Where the square column of a robot's stand meets its 20 mm foot plate, the plate overhangs far enough to flex, and four ribs are to stiffen it; that makes 1,200 a year. Measured from the corner between column face and plate, which is already filled by a weld bead, the floor anchors lie 180 mm out and 88 mm to the side of each rib, and their nuts must stay reachable. The column's wall is 6 mm steel, the stand is powder coated for indoor use, and an end-stop impact makes the anchors pull with 4 kN for each rib.

Stiffness decides this piece, not strength. Without it the plate is free over 180 mm between column and anchor line; a foot 155 mm long cuts that to about 90 mm, measured slantwise from its toe, and still ends short of the nuts. The rib climbs 200 mm up the column, which spreads its push over the thin wall. At the column the load gives 4 kN × 180 mm = 720 Nm, and a 12 × 188 mm section carries it at about 10 MPa.

It is laser cut from 12 mm S235, which welds to both neighbours. The inner corner is cut off by 12 mm to clear the column's weld bead. Both toes end in 12 mm blunt edges instead of points, so the weld has metal to run round. Tumbling breaks the edges before welding and coating.

CAD program (CadQuery, mm):

```python
"""Gusset."""

import cadquery as cq

GUSSET = (155, 200, 12)
GUSSET_TIP = 12

width, height, thickness = GUSSET

result = (
    cq.Workplane("XY")
    .polyline([(0, GUSSET_TIP), (GUSSET_TIP, 0), (width, 0), (width, GUSSET_TIP), (GUSSET_TIP, height), (0, height)])
    .close()
    .extrude(thickness)
)
```
